- Job: carry an encoder's glass code disc on the tail of a motor shaft. 20,000 a year.
- Datum: the step where the shaft drops from 10 to 8 mm; z toward its end.
- Shaft: 7.98 mm, ending at z 11.1, with a flat 0.5 mm deep and 4 mm long centred at z 3.8.
- Disc: glass, 50 mm outside, 14 mm bore, 1 mm thick, front face at z 8.35. Its tracks are not exactly concentric with its bore and must be centred before it is fixed.
- The disc's place along the shaft is set at assembly with a feeler gauge, by a few tenths of a millimetre.
- An LED stands ahead of the disc at radius 22.5; a board lies at z 12.6. Facing the LED, the board carries a 2.3 mm detector with a 0.5 mm glass mask on it. The mask's face is at z 9.8, and the feeler gauge sets the disc 0.45 mm from it.
- Up to 5000 rpm; 75 K of warming.

Glass bonded to metal cracks or shifts if the metal outgrows it. Over 14 mm and 75 K an aluminium hub would outgrow the glass by about 0.015 mm. Ferritic stainless 430 outgrows it by less than 0.002 mm. The hub is turned from bar, with bore and disc seat cut in one chucking so that the disc runs true.

The disc lies on a 24 mm flange, 1.5 mm thick, which gives the glue a broad ring and stays well inside the LED. The pilot is 13.8 mm, so the disc can move 0.1 mm each way while its tracks are centred.

The hub's front end stands 0.6 mm off the shaft's step, which is the room for setting the gap. An M3 set screw then locks it on the flat. The 16 mm body gives the thread 4 mm of length.

The model, in build123d:

```python
"""Encoder hub. z = 0 is its front end, 0.6 mm behind the shaft's step.

Sizes that end in _AT are stations along the motor; the step is at 159.4.
"""

from build123d import *

DISC_SEAT_D = 8
DISC_HUB_AT, DISC_HUB_D, DISC_FLANGE_D, DISC_FLANGE_T, DISC_PILOT_H, SET_SCREW_AT = 160, 16, 24, 1.5, 2, 163.2
DISC_ID = 14
DISC_T = 1
DISC_PLAY = 0.2
MASK_T = 0.5
DETECTOR_T = 2.3
BOARD_AT = 172
OPTIC_GAP = 0.45  # disc to mask: full thrust, a cold start and wobble take 0.25 of it, heat adds 0.13
DISC_AT = BOARD_AT - DETECTOR_T - MASK_T - OPTIC_GAP - DISC_T


def outline(points, plane=Plane.XY):
    """A closed figure; a third number rounds that corner."""
    with BuildSketch(plane) as figure:
        with BuildLine():
            Polyline([p[:2] for p in points], close=True)
        make_face()
        for x, y, radius in (p for p in points if len(p) == 3):
            fillet(figure.vertices().sort_by_distance((x, y, 0))[0], radius)
    return figure.sketch


def section(points):
    """Half of a round piece, as (radius, z)."""
    return outline(points, Plane.XZ)


DISC_SEAT = DISC_AT - DISC_HUB_AT
DISC_HUB_L, DISC_HUB_EDGE, DISC_PILOT = DISC_SEAT + DISC_PILOT_H, 0.3, (DISC_ID - DISC_PLAY) / 2
DISC_HUB_BODY = [(DISC_HUB_D / 2 - DISC_HUB_EDGE, 0), (DISC_HUB_D / 2, DISC_HUB_EDGE), (DISC_HUB_D / 2, DISC_SEAT - DISC_FLANGE_T), (DISC_FLANGE_D / 2, DISC_SEAT - DISC_FLANGE_T)]
DISC_HUB_SEAT = [(DISC_FLANGE_D / 2, DISC_SEAT), (DISC_PILOT, DISC_SEAT), (DISC_PILOT, DISC_HUB_L - DISC_HUB_EDGE), (DISC_PILOT - DISC_HUB_EDGE, DISC_HUB_L)]

bore = DISC_SEAT_D / 2
with BuildPart() as hub:
    revolve(section([(bore + DISC_HUB_EDGE, 0), *DISC_HUB_BODY, *DISC_HUB_SEAT, (bore, DISC_HUB_L), (bore, DISC_HUB_EDGE)]), Axis.Z)
    with BuildSketch(Plane.XZ):
        with Locations((0, SET_SCREW_AT - DISC_HUB_AT)):
            Circle(1.5)
    extrude(amount=-DISC_HUB_D, mode=Mode.SUBTRACT)

result = hub.part
```
